A humanoid's knee is driven from higher up the thigh: a crank there and a lever on the shank turn in step, and this part links them. Each has a 25 mm pin, and the pins' centres stay 202.2 mm apart. Bought composite bushes, 25 mm inside, 28 mm outside and 8 mm long, run on the pins; between shoulder and end washer each pin leaves 8.3 mm. The thigh cover lies 13 mm from the faces that the pins stand on. The force is up to 18 kN, in push or pull, reversing at every step, indoors. Make 200 a year.

Push decides the middle and pull decides the eyes. The rod is a flat bar of 42CrMo4, quenched and tempered to at least 1000 MPa, 8 mm thick, so it fits between shoulder and washer with 0.3 mm of play.

The middle is 24 mm wide. Over 202 mm it buckles sideways at π² × 210,000 × 1,024 / 202² = 52 kN, nearly three times the load. In plain compression it sees 18,000 / 192 = 94 MPa.

The eyes are 37 mm across a 28 mm bore for the bushes. That leaves 72 mm² beside the bore, or 250 MPa in pull. This is the mean: the bore's edge sees two to three times as much, 500 to 750 MPa, where soft steel would yield. The tempered steel bears that as a rare peak, but endless life with 18 kN at every step is not shown, so a rod with its bushes must be cycled at that load before the first robot walks. An aluminium bar of this size would buckle at 17 kN, below the 18 kN load, so steel is needed. Hollows of 30 mm radius blend the eyes into the bar.

The rod is milled from the block in two set-ups, tumbled to round its edges against fatigue, and blackened.

CAD program (build123d, mm):

```python
"""Knee rod. Its arm is 50 at most, 21 with the knee straight and 17 in the deepest squat, where 530 N m would push with 31 kN; it buckles at 52.
The driver holds it to 18 kN, which the crank's two bearings bear: that is 530 N m from 12 to 119 degrees, and 310 at 135."""

import math
from build123d import *

THIGH = 345
X, Y, Z = Vector(1, 0, 0), Vector(0, 1, 0), Vector(0, 0, 1)
LEAD = 0.4  # lead-in chamfer of seats and spigots
CENTRE = [(0, 0)]


def facing(origin, normal, across=None):
    """A plane at a point of a link, looking along normal."""
    return Plane(origin, x_dir=across or (Y if abs(Vector(normal).X) > 0.9 else X), z_dir=normal)


def polar(radius, angle):
    return radius * math.cos(math.radians(angle)), radius * math.sin(math.radians(angle))


def belt(circles):
    """A face within a belt that runs anticlockwise round circles (u, v, radius); a negative radius is a hollow."""
    normals = []
    for (u0, v0, r0), (u1, v1, r1) in zip(circles, [*circles[1:], circles[0]]):
        normals.append(math.degrees(math.atan2(v1 - v0, u1 - u0) - math.acos(round((r0 - r1) / math.hypot(u1 - u0, v1 - v0), 12))))
    arcs = []
    for k, (u, v, r) in enumerate(circles):
        wrap = (normals[k] - normals[k - 1]) % math.copysign(360, r)
        arcs.append([Vector(u, v) + Vector(*polar(r, normals[k - 1] + wrap * f)) for f in (0, 0.5, 1)])
    return linked(arcs)


def linked(arcs):
    """A face within three-point arcs, with straights where they don't meet."""
    edges = []
    for k, (start, middle, end) in enumerate(arcs):
        if (start - arcs[k - 1][2]).length > 1e-5:
            edges.append(Edge.make_line(arcs[k - 1][2], start))
        if (end - start).length > 1e-5:
            edges.append(Edge.make_three_point_arc(start, middle, end))
    return Face(Wire(edges))


def prism(face, axis, start, end):
    """The face drawn out from start to end along "x" (it lies in y, z), "y" (in x, z) or "z" (in x, y)."""
    plane, way = {"x": (Plane.YZ, X), "y": (Plane.XZ, Y), "z": (Plane.XY, Z)}[axis]
    return Solid.extrude(Pos(way * start) * plane.location * face, way * (end - start))


def pad(face, axis, start, end):
    """Extrudes a sketch onto the piece that is being built."""
    add(prism(face, axis, start, end))


def spun(profile, plane=Plane.XY):
    """The solid of a profile (diameter, z), or (diameter, z, chamfer), turned about the plane's normal."""
    corners, points = [Vector(p[0] / 2, 0, p[1]) for p in profile], []
    for k, (p, step) in enumerate(zip(corners, profile)):
        points += [p + (q - p).normalized() * step[2] for q in (corners[k - 1], corners[(k + 1) % len(corners)])] if step[2:] else [p]
    return Solid.revolve(Face(Wire.make_polygon([plane.from_local_coords(p) for p in points])), 360, Axis(plane.origin, plane.z_dir))


def seat(plane, d, depth, spots=CENTRE):
    """Bores with a lead-in."""
    bore = [(0, 0), (d + 2 * LEAD, 0), (d, -LEAD), (d, -depth), (0, -depth)]
    add([spun(bore, Plane(plane.location * Pos(u, v))) for u, v in spots], mode=Mode.SUBTRACT)


KNEE_DRIVE = facing((-7, -8, -143), -X, Z)
KNEE_PIN = 25
KNEE_ROD_X = (-46, -38)
KNEE_ROD = math.hypot(THIGH + KNEE_DRIVE.origin.Z, KNEE_DRIVE.origin.Y)

thick, eye, neck = KNEE_ROD_X[1] - KNEE_ROD_X[0], 18.5, [(30, -42, -30), (KNEE_ROD - 30, -42, -30)]
with BuildPart() as rod:
    pad(belt([(0, 0, eye), *neck, (KNEE_ROD, 0, eye), *((u, -v, r) for u, v, r in neck[::-1])]), "z", 0, thick)
    for x in (0, KNEE_ROD):
        seat(Plane((x, 0, thick)), KNEE_PIN + 3, thick)

result = rod.part
```
